Each of the two tail rotor blades needs a grip that holds it and lets it change pitch: 40 a year. Measure outwards along the blade from the grip's inner end, which is 9 mm from the rotor axis.

The grip turns on a fixed 5 mm spindle. Two ball bearings, 5 x 10 x 4 mm, carry it at 0-4 mm and 12.5-16.5 mm. A thrust bearing, 5 x 10 x 4 mm, starts at 7 mm and takes the blade's pull. The blade's root is 5 mm thick, with a boss 15 mm across round its bolt at 29 mm. The bolt runs in bushes 5 mm outside. The blade folds about it.

A pitch link's ball stands 11 mm to one side of the spindle axis, 4 mm inboard of the inner end, on an M2.5 screw.

The 9 g blade pulls with about 400 N at 6,750 rpm.

Three bearings share one axis, so the grip is turned and bored first, and the fork, flats and ear are milled afterwards. I choose 7075 because the metal round the bolt is thin.

The body is 16 mm across and 35 mm long. A 7 mm bore between 4 and 7 mm leaves a shoulder that separates the inner ball bearing from the thrust bearing and takes about 600 N: the blade's 400 N, some 130 N from the grip's own 11 g at 23 mm from the rotor axis, and 60 N from the bolt, nut and bushes. The bearing bore then runs on to the outer end, which lets the thrust bearing and the outer ball bearing be fitted from there.

The 5 mm slot starts at 19 mm, 2.5 mm short of the blade's boss. The cheeks are milled to 14 mm across. The bore thins them to 2 mm at the bolt, where the bushes press with 230 / (5 x 2) = 23 MPa, the bolt's, nut's and bushes' own pull included.

A 6 mm thick ear reaches out to the pitch link, tapped M2.5 right through.

CAD program (FreeCAD, mm):

```python
"""Tail grip. z runs along the blade, y along its bolt."""

from math import acos, cos, sin

import FreeCAD as App
import Part
from FreeCAD import Vector

TAIL_GRIP_SEAT = 9.99
TAIL_GRIP_R = 9
TAIL_BOLT_R = 38
TAIL_ARM = 11
TAIL_GRIP_D, TAIL_SHOULDER, TAIL_FORK_R, TAIL_FORK_HALF, TAIL_ROOT_T = 16, 7, 28, 7, 5
TAIL_BUSH_D = 5
Y = Vector(0, 1, 0)
Z = Vector(0, 0, 1)


def half_section(seat, bore, lead_in):
    """The half section with a lead-in chamfer on each square corner of the bore."""
    points = [
        (15, 0), (15, 6), (TAIL_GRIP_D / 2, 6), (TAIL_GRIP_D / 2, TAIL_GRIP_L - 2.5), (6.5, TAIL_GRIP_L),
        (seat + lead_in, TAIL_GRIP_L), (seat, TAIL_GRIP_L - lead_in),
        (seat, TAIL_SHOULDER),
        (bore + lead_in, TAIL_SHOULDER), (bore, TAIL_SHOULDER - lead_in),
        (bore, 4 + lead_in), (bore + lead_in, 4),
        (seat, 4),
        (seat, lead_in), (seat + lead_in, 0),
    ]
    return Part.Face(Part.makePolygon([Vector(x, 0, z) for x, z in points + points[:1]]))


def lever(ra, length, rb):
    """Two eyes and the tangents between them."""
    spread = acos((ra - rb) / length)
    c, s = cos(spread), sin(spread)
    a1, a2 = Vector(ra * c, ra * s, 0), Vector(ra * c, -ra * s, 0)
    b1, b2 = Vector(length + rb * c, rb * s, 0), Vector(length + rb * c, -rb * s, 0)
    return Part.Face(Part.Wire([
        Part.Arc(a1, Vector(-ra, 0, 0), a2).toShape(),
        Part.LineSegment(a2, b2).toShape(),
        Part.Arc(b2, Vector(length + rb, 0, 0), b1).toShape(),
        Part.LineSegment(b1, a1).toShape(),
    ]))


def block(x0, x1, y0, y1, z0, z1):
    return Part.makeBox(x1 - x0, y1 - y0, z1 - z0, Vector(x0, y0, z0))


TAIL_GRIP_L = TAIL_BOLT_R + 6 - TAIL_GRIP_R
fork, bolt = TAIL_FORK_R - TAIL_GRIP_R, TAIL_BOLT_R - TAIL_GRIP_R

grip = half_section(TAIL_GRIP_SEAT / 2, 7 / 2, 0.2).revolve(Vector(0, 0, 0), Z, 360)
grip = grip.common(lever(TAIL_GRIP_D / 2 + 0.2, TAIL_ARM, 3.2).extrude(Z * TAIL_GRIP_L))
grip = grip.cut(block(-TAIL_GRIP_D, TAIL_GRIP_D, -TAIL_ROOT_T / 2, TAIL_ROOT_T / 2, fork, TAIL_GRIP_L))
for y in (-TAIL_GRIP_D, TAIL_FORK_HALF):
    grip = grip.cut(block(-TAIL_GRIP_D, TAIL_GRIP_D, y, y + TAIL_GRIP_D - TAIL_FORK_HALF, fork + 4, TAIL_GRIP_L))
grip = grip.cut(Part.makeCylinder(TAIL_BUSH_D / 2, 2 * TAIL_FORK_HALF, Vector(0, -TAIL_FORK_HALF, bolt), Y))
grip = grip.cut(Part.makeCylinder(2.5 / 2, 6, Vector(TAIL_ARM, 0, 0), Z))

result = grip.removeSplitter()
Part.show(result)
```
